This is the fixed body of an enclosure door's lift-lever handle; 3,000 a year. Datum: the door's face at the handle's middle, y up, z outward.

- Screws of 4.2 mm from behind at y 0 and ±123.
- A slider's two 8 mm posts, centres running from y 33 to 82.
- Two 2 mm links at x ±10.8, on a 4 mm pin at y -40, z 10.5.
- A lock carrier on four 2.9 mm screws at x ±9.5, y -100 and -64, z 16.
- An 18 mm wide bolt sliding behind it; its 11 mm spring ends at y -52.5.
- The lever closes to z 6.2 below y 94. A cap covers y 95 upward, screwed at y 106.

A hard pull puts 950 N on the links' pin and 750 N on the slider's lower stop. A foam seal, 1.5 mm thick, lies underneath. Room: 38 mm wide, 35 high.

So many seats in one body call for a moulding, and the loads for glass-filled polyamide. The body is a tray, 280 x 36 mm, with 2.5 mm floor and walls and a rim at z 6, just under the lever. Above y 95 it rises into a hollow head for the cap.

The links pull up while the slider pushes down. Both act on this one piece, so most of the load closes inside it and, along the door, the screws see only the difference. With the lever up the links also slope outward and pull the body off the door with 950 × 35.7 / 92.3 = 370 N, which the middle and lower screws share. Each link's pin end sits in an outer ear and an inner rib, together about 5 mm thick: 475 / (4 × 5) = 24 MPa. The ribs run on to the middle screw's boss.

The posts' slot is 8.4 mm wide, and the bolt's guides stand 18.4 mm apart. Round feet and two runners, 1 mm high, stand on the door, so the screws squeeze the foam from 1.5 to 1 mm and no further.

The model, in CadQuery:

```python
"""Housing. A tray with a head for the cap and the slider's track; two ribs flank the bolt's spring and lead the links' pull to the screws."""

import cadquery as cq
from math import cos, dist, radians, sin, sqrt

DRAFT, FINE_DRAFT, ROOT_R, PLAY = 1, 0.6, 0.6, 0.2
BUSH_D = 18
HANDLE_L = 280
HANDLE_W = 36
SIDE_DRAFT = 2
CROWN_Y, CROWN_Z, CROWN_R = -45, 31, 855
CAP_Y, CAP_T = 95, 2
LOCK_Y = -82
WALL, BASE_Z, FLOOR_Z, RIM_Z, BOSS_Z = 2.5, 1, 3.5, 6, 12.5
FIXINGS = [(0, y) for y in (-123, 0, 123)]
FIXING_BOSS, FIXING_PILOT, SMALL_BOSS, SMALL_PILOT, SMALL_HOLE = 9, 3.5, 6.5, 2.4, 3.2
CAP_SCREW_Y, CAP_SCREW_Z = 106, 4
RUNNER_X, RUNNER_W, FENCE_T, FENCE_Z = 10.5, 2, 2, RIM_Z + 2
PIVOT, KNEE, ANCHOR, LIFT = (87.5, 13), (52, 18), (-40, 10.5), 60
PIN_D = 4
LINK_X = 10.8
PLATE_T = 2
OVERTRAVEL = 0.5
LINK_GAP, CHEEK_T = PLATE_T + 2 * PLAY, 2.2
SLIDE_T = 3
POST_D = 8
POSTS = (62, 82)
ADAPTER_Z = 16
ADAPTER_SCREWS = [(x, y) for x in (-9.5, 9.5) for y in (-18, 18)]
HUB_R = 6.5
BOLT_W = 18
NOSE_W = 12
BOLT_END = HUB_R + SLIDE_T
SPRING_D = 11
SPRING_L = 20
LINK_L = dist(KNEE, ANCHOR)


def toggle(lift):
    """The slider's travel when the lever is lifted so far."""
    turn = radians(-lift)
    x, y = KNEE[0] - PIVOT[0], KNEE[1] - PIVOT[1]
    rise = PIVOT[1] + x * sin(turn) + y * cos(turn) - ANCHOR[1]
    run = sqrt(LINK_L**2 - rise**2)
    return PIVOT[0] + x * cos(turn) - y * sin(turn) - ANCHOR[0] - run


STROKE = toggle(LIFT)
TRACK_Y, TRACK_L = (sum(POSTS) - STROKE) / 2, POSTS[1] - POSTS[0] + STROKE

seat = LOCK_Y + BOLT_END + SPRING_L
posts = [(x, LOCK_Y + y) for x, y in ADAPTER_SCREWS]
rib, fence = WALL - max(y for _, y in posts), min(y for _, y in posts) - FIXINGS[0][1]
floor = cq.Workplane("XY", origin=(0, 0, FLOOR_Z))

# outer shape, cut down to the rim in front of the head
housing = (
    cq.Workplane("XY", origin=(0, 0, BASE_Z))
    .slot2D(HANDLE_L, HANDLE_W, 90)
    .extrude(CROWN_Z - BASE_Z, taper=SIDE_DRAFT)
)
above_rim = (
    cq.Workplane("YZ")
    .polyline([(-HANDLE_L, RIM_Z), (CAP_Y - PLAY, RIM_Z), (CAP_Y + PLAY, CROWN_Z), (-HANDLE_L, CROWN_Z)])
    .close()
    .extrude(HANDLE_W, both=True)
)
housing = housing.cut(above_rim)

# the tray's and the head's rooms, wider at the top, with a wall between them
divider = (
    floor.center(0, CAP_Y + (WALL - 0.5) / 2)
    .rect(2 * HANDLE_W, WALL + 0.5)
    .extrude(CROWN_Z, taper=DRAFT)
)
rooms = (
    floor.slot2D(HANDLE_L - 2 * WALL, HANDLE_W - 2 * WALL, 90)
    .extrude(CROWN_Z, taper=-DRAFT)
    .cut(divider)
    .faces("<Z")
    .edges()
    .fillet(2 * ROOT_R)
)
housing = housing.cut(rooms)

# adapter posts
housing = housing.union(
    floor.pushPoints(posts).circle(SMALL_BOSS / 2).extrude(ADAPTER_Z - FLOOR_Z, taper=FINE_DRAFT)
)

# ribs, the spring's seat and the links' outer ears
ribs = (
    cq.Sketch()
    .push([(0, WALL - rib / 2)])
    .rect(2 * LINK_X - LINK_GAP, rib)
    .rect(SPRING_D + 2, rib, mode="s")
    .reset()
    .push([(0, seat + 1)])
    .rect(SPRING_D + 4, 2)
    .reset()
    .clean()
)
ear = cq.Sketch().rect(CHEEK_T, 12).vertices().fillet(0.8).reset()
housing = housing.union(floor.placeSketch(ribs).extrude(ADAPTER_Z - FLOOR_Z, taper=FINE_DRAFT))
housing = housing.union(
    floor.center(0, ANCHOR[0])
    .rarray(2 * LINK_X + LINK_GAP + CHEEK_T, 1, 2, 1)
    .placeSketch(ear)
    .extrude(ADAPTER_Z - FLOOR_Z, taper=FINE_DRAFT)
)

# bolt guides and fixing bosses
guide_x = (BOLT_W + 2 * PLAY + WALL) / 2
guides = (
    cq.Sketch()
    .push([(-guide_x, LOCK_Y), (guide_x, LOCK_Y)])
    .rect(WALL, 34)
    .reset()
    .push(FIXINGS)
    .circle(FIXING_BOSS / 2)
    .reset()
    .rect(SPRING_D + 4, WALL)
    .clean()
)
housing = housing.union(floor.placeSketch(guides).extrude(BOSS_Z - FLOOR_Z, taper=DRAFT))

# keeps a blade from the bolt's nose
fence_y = FIXINGS[0][1] + fence / 2
guard = (
    cq.Sketch()
    .push([(0, fence_y)])
    .rect(NOSE_W + 1 + 2 * FENCE_T, fence)
    .reset()
    .push([(0, fence_y + FENCE_T)])
    .rect(NOSE_W + 1, fence, mode="s")
    .reset()
)
housing = housing.union(floor.placeSketch(guard).extrude(FENCE_Z - FLOOR_Z, taper=DRAFT))

# the handle's bowed front, lowered by the cap's thickness
crown = (
    cq.Workplane("YZ")
    .center(CROWN_Y, CROWN_Z - CROWN_R)
    .circle(CROWN_R - CAP_T)
    .extrude(HANDLE_W, both=True)
)
housing = housing.intersect(crown)

# the cap screw's boss
housing = housing.union(
    floor.center(0, CAP_SCREW_Y).circle(SMALL_BOSS / 2 + 2).extrude(RIM_Z - FLOOR_Z, taper=DRAFT)
)

# feet, and runners under the slider, which stand on the leaf and limit the seal's squeeze
housing = housing.union(cq.Workplane("XY").pushPoints(FIXINGS).circle(FIXING_BOSS / 2).extrude(BASE_Z))
housing = housing.union(
    cq.Workplane("XY")
    .center(0, TRACK_Y)
    .rarray(2 * RUNNER_X, 1, 2, 1)
    .slot2D(TRACK_L + BUSH_D, RUNNER_W, 90)
    .extrude(BASE_Z)
)

# the slider's track
housing = housing.cut(
    cq.Workplane("XY")
    .center(0, TRACK_Y + OVERTRAVEL / 2)
    .slot2D(TRACK_L - PLAY + OVERTRAVEL + POST_D + 2 * PLAY, POST_D + 2 * PLAY, 90)
    .extrude(FLOOR_Z)
)

# pilot holes, narrower with depth; the adapter's are sunk from above
housing = housing.cut(
    cq.Workplane("XY").pushPoints(FIXINGS).circle(FIXING_PILOT / 2).extrude(ADAPTER_Z, taper=FINE_DRAFT)
)
housing = housing.cut(
    cq.Workplane("YX", origin=(0, 0, ADAPTER_Z))
    .pushPoints([(y, x) for x, y in posts])
    .circle(SMALL_PILOT / 2)
    .extrude(ADAPTER_Z - FLOOR_Z, taper=FINE_DRAFT)
)

# the cap's screw, from below
housing = housing.copyWorkplane(cq.Workplane("YX", origin=(0, CAP_SCREW_Y, BASE_Z))).cboreHole(
    SMALL_HOLE, SMALL_BOSS, CAP_SCREW_Z - BASE_Z
)

# the links' pin
housing = housing.cut(
    cq.Workplane("YZ").center(*ANCHOR).circle(PIN_D / 2).extrude(HANDLE_W, both=True)
)

result = housing
```
